- Gripping face of a bomb disposal robot's finger.
- Finger: flat metal face 25 mm wide. Measured from the finger's pivot, it is free from 61 mm to the tip at 150 mm.
- With the gripper shut, the two metal faces stand 8 mm apart, and the pads must meet so that thin objects are held.
- Grip force: 350 N when shut, up to 860 N wide open.
- Two pads together must hold 25 kg by friction, on metal, plastic, cloth or wet surfaces.
- It wears and gets cut; the squad replaces it.
- 120 a year.

Each pad carries half of 245 N, so at 350 N of grip it needs a friction of 0.35. Natural rubber gives well over that on dry surfaces; wet plastic is to be tested.

The thickness follows from the gap: two pads of 4 mm just meet when the gripper is shut. At 860 N, spread over 84 x 25 mm, the pressure is 0.41 MPa, which the rubber takes without being squeezed out.

I use the full 25 mm width and 84 mm of length, from 65 to 149 mm, so the edge stays 1 mm behind the tip and is less easily peeled off. The corners have a 2 mm radius for the same reason.

It is a plain piece cut by laser from sheet and bonded on. With no holes or moulded ribs, a spare can be cut from any sheet of that thickness.

The part in CadQuery (millimetres):

```python
"""Jaw pad. The origin is the middle of its bonded face, 107 mm from the finger's pivot; x runs toward the tip."""

import cadquery as cq

FRAME_GAP = 6.5
STRAP_T = 6
FINGER_W = FRAME_GAP + STRAP_T
JAW_L = 150
PAD_T = 4
PAD_FROM = 64

result = (
    cq.Workplane("XY")
    .box(JAW_L - PAD_FROM - 2, 2 * FINGER_W, PAD_T, centered=(True, True, False))
    .edges("|Z")
    .fillet(2)
)
```
